A vane actuator turns the first gear of a gripper through this piece, back and forth by 190°, with 30 N m in use and 60 N m at peak. Put z = 0 at the lower end of the actuator's shaft: the shaft is 25 mm across, with a 7 mm key from z = 5 to 45 that stands out to 15.5 mm from the axis. The gear's socket, 20 x 11.5 mm with R3 corners and its long axis in line with the key, opens at z = −4, and a screw head inside it reaches up to −13.7. The surrounding well is 44.5 mm wide down to z = −2 and 35 mm below that. It runs greased at up to 150 °C; 150 are made a year, and it must go in from above together with the actuator.

The narrow stem decides the material. It is 19.6 x 11.4 mm, and 60 N m puts about 100 MPa of shear in it, reversing, with wear on its flanks. Hardened and tempered 42CrMo4 bar takes that without later heat treatment.

The stem ends at z = −13, 0.7 mm above the screw head, with 9 mm inside the socket. Play is 0.05 mm a side across and 0.2 mm at the ends, so only the flanks drive.

The body is 39 mm across, 2.75 mm clear of the well, and leaves 3.3 mm of wall at the keyway's corners. A 29 mm neck passes the narrower opening. The 30 mm bore grips the key over about 21 mm of straight flank: some 66 MPa at peak.

The bore is blind, so a groove 32.5 mm across and 3 mm wide near its floor gives the broach room for chips. An M6 set screw opposite the key holds the piece on the shaft.

The part in FreeCAD (millimetres):

```python
"""Coupling. Keyed on the actuator's shaft; its stem, in line with the keyway, sits in pinion 1."""

import FreeCAD as App
import Part
from FreeCAD import Vector

LEAD = 0.5  # lead-in chamfers
PLAY = 0.05  # running faces
SOCKET_L = 20
SOCKET_R = 3
DRIVE_SOCKET_W = 11.5
STEM_L, STEM_LEAD, COUPLING_END_PLAY = 9.5, 1, 0.2
SHAFT_D = 25
SHAFT_KEY_W = 7
COUPLING_D, COUPLING_H, COUPLING_BACK, NECK_D, NECK_BACK = 39, 30, 1.5, 29, 3.5
KEYWAY_TO, CHIP_ROOM_D, CHIP_ROOM_Z, CHIP_ROOM_W, COUPLING_SCREW_Z = 15.8, 32.5, 2, 3, 20


def half_section(*points):
    """The outline (diameter, z) of a round piece, to be revolved about z."""
    corners = [Vector(d / 2, 0, z) for d, z in points]
    return Part.Face(Part.makePolygon(corners + corners[:1]))


def level_edges(part, z):
    """The edges that lie level at z."""
    return [e for e in part.Edges if abs(e.CenterOfMass.z - z) < 1e-6]


def socket_outline(width, side_play=0, end_play=0):
    """A socket in the pinion, or with play the stem that sits in it."""
    x, y = SOCKET_L / 2 - end_play, width / 2 - side_play
    cx, cy = x - SOCKET_R, y - SOCKET_R
    up = Vector(0, 0, 1)
    return Part.Face(Part.Wire([
        Part.makeCircle(SOCKET_R, Vector(cx, cy, 0), up, 0, 90),
        Part.makeLine(Vector(cx, y, 0), Vector(-cx, y, 0)),
        Part.makeCircle(SOCKET_R, Vector(-cx, cy, 0), up, 90, 180),
        Part.makeLine(Vector(-x, cy, 0), Vector(-x, -cy, 0)),
        Part.makeCircle(SOCKET_R, Vector(-cx, -cy, 0), up, 180, 270),
        Part.makeLine(Vector(-cx, -y, 0), Vector(cx, -y, 0)),
        Part.makeCircle(SOCKET_R, Vector(cx, -cy, 0), up, 270, 360),
        Part.makeLine(Vector(x, -cy, 0), Vector(x, cy, 0)),
    ]))


def coupling_stem():
    return socket_outline(DRIVE_SOCKET_W, PLAY, COUPLING_END_PLAY)


tip = -NECK_BACK - STEM_L
axis = Vector(0, 0, 1)

coupling = half_section((0, -NECK_BACK), (NECK_D, -NECK_BACK), (NECK_D, -COUPLING_BACK),
                        (COUPLING_D - 2 * LEAD, -COUPLING_BACK), (COUPLING_D, LEAD - COUPLING_BACK), (COUPLING_D, COUPLING_H - LEAD),
                        (COUPLING_D - 2 * LEAD, COUPLING_H), (0, COUPLING_H)).revolve(Vector(0, 0, 0), axis, 360)

stem = coupling_stem().translated(Vector(0, 0, tip)).extrude(Vector(0, 0, STEM_L))
stem = stem.makeChamfer(STEM_LEAD, level_edges(stem, tip))
coupling = coupling.fuse(stem).removeSplitter()

near, far = CHIP_ROOM_Z + CHIP_ROOM_W, CHIP_ROOM_Z
bore = half_section((0, COUPLING_H), (SHAFT_D + 2 * LEAD, COUPLING_H), (SHAFT_D, COUPLING_H - LEAD), (SHAFT_D, near),
                    (CHIP_ROOM_D, near), (CHIP_ROOM_D, far), (SHAFT_D, far), (SHAFT_D, 0), (0, 0)).revolve(Vector(0, 0, 0), axis, 360)
coupling = coupling.cut(bore)

keyway = Part.makeBox(KEYWAY_TO, SHAFT_KEY_W, COUPLING_H - near, Vector(0, -SHAFT_KEY_W / 2, near))
coupling = coupling.cut(keyway)

screw_hole = Part.makeCylinder(3, COUPLING_D, Vector(0, 0, COUPLING_SCREW_Z), Vector(-1, 0, 0))
coupling = coupling.cut(screw_hole)

result = coupling.removeSplitter()
Part.show(result)
```
